A pull rod in a robotic finger ends at a universal joint. Please design the fork at the rod's upper end.

Datum is the joint's pin, along y at z = 0, with the rod running down along z. The pin is 4.6 mm long. It is ground to 1.97 mm and has a head of 2.02 mm, 1.2 mm long, to be pressed into one side of the fork. On it swings the joint's bronze cross, with an eye 4 mm across and 2 mm thick. The cross hangs from the finger's bell crank, whose rounded end comes down to 2.5 mm above the pin; the fork must clear it when the joint tilts.

The rod is an M2 stud whose upper end stands 3 mm below the pin. A thin nut, 4 mm across flats, locks it from below. The rod pulls and pushes with up to 130 N, when it leans most. All this works between the finger's cheeks, 13 mm apart, and leans when the finger swings, so keep it slim.

Indoors, greased, 100 a year.

The fork carries a pressed pin and an M2 thread in very little metal, so it is milled from stainless 303, which cuts freely and doesn't rust.

Its slot is 2.1 mm wide and gives the 2 mm eye 0.1 mm of play. The floor lies 2.3 mm below the pin, 0.3 mm clear of the eye. Each cheek is 1.35 mm thick, enough for the pin's 1.2 mm head. That makes the fork 4 × 4.8 mm. Beside the pin's hole 130 N meet 2 × 2 × 1.35 = 5.4 mm², or 24 MPa; grip and thread set the size, not strength.

Below, a round neck of 3.8 mm runs down to 6.5 mm under the pin. The stud so gets 3.5 mm of thread, and its end stays 0.7 mm short of the slot.

The top corners are rounded to 1.9 mm to keep clear when the joint tilts, and 0.3 mm chamfers lead in the cross and the pin.

The model, in CadQuery:

```python
"""Clevis. The lower fork of the universal joint; its pin lies on the y axis."""

import cadquery as cq

LEAD_IN = 0.3
CLEVIS_W, CLEVIS_T, CLEVIS_L, CLEVIS_SLOT, CLEVIS_BASE = 4, 4.8, 6.5, 2.1, 3.6
PIN_D = 2

half = CLEVIS_W / 2

clevis = (
    cq.Workplane("XY", origin=(0, 0, -CLEVIS_BASE))
    .box(CLEVIS_W, CLEVIS_T, CLEVIS_BASE + half, centered=(True, True, False))
    .edges("|Y and >Z")
    .fillet(half - 0.1)
    .faces("<Z")
    .workplane(origin=(0, 0, -CLEVIS_BASE))
    .circle((CLEVIS_W - 0.2) / 2)
    .extrude(CLEVIS_L - CLEVIS_BASE)
)

# The slot, with a lead-in at its mouth
slot = (
    cq.Workplane("YZ")
    .polyline(
        [
            (-CLEVIS_SLOT / 2, -half - 0.3),
            (CLEVIS_SLOT / 2, -half - 0.3),
            (CLEVIS_SLOT / 2, half - LEAD_IN),
            (CLEVIS_SLOT / 2 + LEAD_IN, half),
            (-CLEVIS_SLOT / 2 - LEAD_IN, half),
            (-CLEVIS_SLOT / 2, half - LEAD_IN),
        ]
    )
    .close()
    .extrude(half, both=True)
)
clevis = clevis.cut(slot)

# The pin's bore, countersunk from both sides
for plane in ("XZ", "ZX"):
    clevis = clevis.copyWorkplane(
        cq.Workplane(plane).workplane(offset=CLEVIS_T / 2)
    ).cskHole(PIN_D, PIN_D + 2 * LEAD_IN, 90, depth=CLEVIS_T / 2)

# The shank's bore, up into the slot
clevis = (
    clevis.faces("<Z")
    .workplane(origin=(0, 0, -CLEVIS_L))
    .hole(2, CLEVIS_L - half)
)

result = clevis
```
